The part is the pressure housing of a foot-mounted compact air cylinder, 72.5 mm long between its end faces. From the front face it takes a DIN 472 26 x 1.2 retaining ring at 2.1 mm; a rod guide of 25.92 mm diameter from 3.3 to 5.7 mm, then 24.92 mm to 10.2 mm with an O-ring for a 25 mm bore; and a 24.93 mm piston that strikes the closed end at 68.3 mm, its seal running between 13.1 and 65.5 mm. Four M6 screws enter each end 8.8 mm on a 28 mm square, and two M5 fittings enter up to 3.5 mm from a face 20 mm above the axis, at 11 and 67 mm. Mounting parts lie 20.4 mm below the axis. It holds 10 bar, 15 at proof, takes 3.5 kN stop blows and passes air for 500 mm/s; 5,000 are needed a year.

Five thousand a year justify an extrusion die, so the die shapes the outside and only the ends, bore and holes are machined. 6061-T6 takes threads and a hard anodised bore. The section is 40 mm square, with 4 mm channels that leave 3.2 mm of wall at the undercuts: 1.5 x 25.6 / (2 x 3.2) = 6.0 MPa at proof. A 10 mm strip on top keeps full height, because the ports are drilled 6.3 mm deep and a groove right across would leave only 4.5 mm over the bore.

Drillings of 1.8 mm at 11 and 67.3 mm reach the bore outside the seal's travel. An undercut sinks the front one's edge, which the seal passes at assembly; another at the floor lets the hone run out. The 3.4 mm rear wall takes the piston's blow, so its inner corner has a 0.7 mm radius. A 30 degree cone behind the 26 mm seat leads the seals into the bore.

The part in CadQuery (millimetres):

```python
"""Body."""

from math import radians, tan
import cadquery as cq

BORE = 25
STROKE = 50
TRAVEL = STROKE + 0.3  # from stop to stop: the stroke is sold as 50 +1/0
EDGE = 0.3  # chamfer on turned edges
LEAD_ANGLE = 30  # cones that a seal slides over
LEAD = 1 / tan(radians(LEAD_ANGLE))  # their length for each mm of radius
BODY_SIDE = 40
BODY_DIAGONAL = 52
BODY_LENGTH = STROKE + 22.5
CHANNEL_MOUTH = 22  # flanks at 45 degrees
CHANNEL_DEPTH = 4
TOP_GROOVE_DEPTH = 3
PORT_STRIP = 10
PROFILE_R = 0.5
SCREW_SQUARE = 28
CORNERS = [(y * SCREW_SQUARE / 2, z * SCREW_SQUARE / 2) for y, z in ((-1, 1), (1, 1), (1, -1), (-1, -1))]
SCREW_D = 6
SCREW_PITCH = 1
SCREW_THREAD = 10  # full thread, of which a screw takes 8.8
SCREW_TAP_DEPTH = SCREW_THREAD + 3 * SCREW_PITCH  # with the lead of a form C tap
SCREW_DRILL_DEPTH = SCREW_TAP_DEPTH + 2 * SCREW_PITCH
DRILL_POINT = 140
PORT_D = 5
PORT_PITCH = 0.8
PORT_XS = (11, BODY_LENGTH - 5.5)
PORT_THREAD = 3.8  # full thread, of which a fitting takes 3.5 at most
PORT_TAP_DEPTH = PORT_THREAD + 1.5 * PORT_PITCH  # with the lead of a form E tap
PORT_DRILL_DEPTH = 6.3
ORIFICE_D = 1.8  # chokes at about 700 mm/s
ORIFICE_XS = (PORT_XS[0], PORT_XS[1] + 0.3)  # both lie beyond the piston seal's travel
UNDERCUT_D = BORE + 0.6
FRONT_UNDERCUT = ORIFICE_D + 0.2  # sinks the front drilling's edge, which the piston seal passes on its way in
REAR_UNDERCUT = 1.3  # the hone runs out here, behind the piston's rear land
SEAT_D = 26
RING_X = 2.1
RING_T = 1.2
RING_GROOVE_D = 27.2
RING_GROOVE_W = 1.3
COLLAR_X = RING_X + RING_T
COLLAR_LENGTH = 7.5
COLLAR_FLANGE = 2.4
COLLAR_END_PLAY = 0.25  # lets the ring spring in; air holds the collar against the ring
SEAT_DEPTH = COLLAR_X + COLLAR_FLANGE + COLLAR_END_PLAY
PISTON_X = COLLAR_X + COLLAR_LENGTH + TRAVEL
PISTON_LENGTH = 7.2
BORE_DEPTH = PISTON_X + PISTON_LENGTH
FLOOR_RELIEF_D = 8
FLOOR_RELIEF = 0.5
FLOOR_R = 0.7  # the rear wall takes the piston's blow through this corner
REAR_RECESS = 0.8  # as wide as the bore


def turned(*points):
    """A round shape on the X axis, from corners (x, diameter)."""
    return (
        cq.Workplane("XY")
        .polyline([(x, d / 2) for x, d in points])
        .close()
        .revolve(360, (0, 0, 0), (1, 0, 0))
    )


def drill_tip(d, point=DRILL_POINT):
    """The length of a drill's point."""
    return d / 2 / tan(radians(point / 2))


def tapped_hole(d, pitch, tap_depth, drill_depth, point=180):
    """The room of a blind tapped hole with a chamfered mouth, from the origin toward +X."""
    core = d - pitch
    tip = drill_depth + drill_tip(core, point)
    return turned((0, 0), (0, d + 2 * EDGE), (EDGE, d), (tap_depth, d), (tap_depth, core), (drill_depth, core), (tip, 0))


def extrusion():
    """The extrusion: four corner ribs, three channels, and two grooves beside the port strip."""
    half = BODY_SIDE / 2
    mouth = CHANNEL_MOUTH / 2
    strip = PORT_STRIP / 2
    profile = (
        cq.Workplane("YZ")
        .rect(BODY_SIDE, BODY_SIDE)
        .extrude(BODY_LENGTH)
        .intersect(cq.Workplane("YZ").circle(BODY_DIAGONAL / 2).extrude(BODY_LENGTH))
    )
    channel = (
        cq.Workplane("YZ")
        .polyline([
            (-mouth, half), (mouth, half),
            (mouth - CHANNEL_DEPTH, half - CHANNEL_DEPTH), (CHANNEL_DEPTH - mouth, half - CHANNEL_DEPTH)])
        .close()
        .extrude(BODY_LENGTH)
    )
    for angle in (90, 180, 270):
        profile = profile.cut(channel.rotate((0, 0, 0), (1, 0, 0), angle))
    for side in (-1, 1):
        groove = (
            cq.Workplane("YZ")
            .polyline([
                (side * strip, half), (side * mouth, half),
                (side * (mouth - TOP_GROOVE_DEPTH), half - TOP_GROOVE_DEPTH), (side * strip, half - TOP_GROOVE_DEPTH)])
            .close()
            .extrude(BODY_LENGTH)
        )
        profile = profile.cut(groove)
    return profile.edges("|X").fillet(PROFILE_R)


def bore_wall(bore):
    """Corners (x, diameter) of the bore from the collar's seat to the floor, with an undercut at each drilling."""
    ramp = (UNDERCUT_D - bore) / 2 * LEAD
    near, far = ORIFICE_XS[0] - FRONT_UNDERCUT / 2, ORIFICE_XS[0] + FRONT_UNDERCUT / 2
    end = BORE_DEPTH - REAR_UNDERCUT
    return [(SEAT_DEPTH + (SEAT_D - bore) / 2 * LEAD, bore), (near - ramp, bore), (near, UNDERCUT_D), (far, UNDERCUT_D),
            (far + ramp, bore), (end, bore), (end + ramp, UNDERCUT_D), (BORE_DEPTH, UNDERCUT_D)]


body = extrusion()

# Collar seat, the cone that stops the collar and leads the seals in, and the blind bore
bore_room = turned(
    (0, 0), (0, SEAT_D + 2 * EDGE), (EDGE * LEAD, SEAT_D), (SEAT_DEPTH, SEAT_D),
    *bore_wall(BORE), (BORE_DEPTH, FLOOR_RELIEF_D),
    (BORE_DEPTH + FLOOR_RELIEF, FLOOR_RELIEF_D), (BORE_DEPTH + FLOOR_RELIEF, 0))
bore_room = (
    bore_room.edges("%CIRCLE")
    .filter(lambda e: abs(e.Center().x - BORE_DEPTH) < 0.01 and e.radius() > BORE / 2)
    .fillet(FLOOR_R)
)
body = body.cut(bore_room)
body = body.cut(cq.Workplane("YZ", origin=(RING_X, 0, 0)).circle(RING_GROOVE_D / 2).extrude(RING_GROOVE_W))

# Recess in the rear face
body = body.cut(turned(
    (BODY_LENGTH - REAR_RECESS, 0), (BODY_LENGTH - REAR_RECESS, BORE), (BODY_LENGTH - EDGE, BORE),
    (BODY_LENGTH, BORE + 2 * EDGE), (BODY_LENGTH, 0)))

# Corner threads at both ends
screw_hole = tapped_hole(SCREW_D, SCREW_PITCH, SCREW_TAP_DEPTH, SCREW_DRILL_DEPTH, DRILL_POINT)
for x, turn in ((0, 0), (BODY_LENGTH, 180)):
    for y, z in CORNERS:
        body = body.cut(screw_hole.rotate((0, 0, 0), (0, 0, 1), turn).translate((x, y, z)))

# Ports, and their drillings into the bore
port = tapped_hole(PORT_D, PORT_PITCH, PORT_TAP_DEPTH, PORT_DRILL_DEPTH).rotate((0, 0, 0), (0, 1, 0), 90)
for x in PORT_XS:
    body = body.cut(port.translate((x, 0, BODY_SIDE / 2)))
body = body.cut(
    cq.Workplane("XY")
    .pushPoints([(x, 0) for x in ORIFICE_XS])
    .circle(ORIFICE_D / 2)
    .extrude(BODY_SIDE / 2)
)

result = body
```
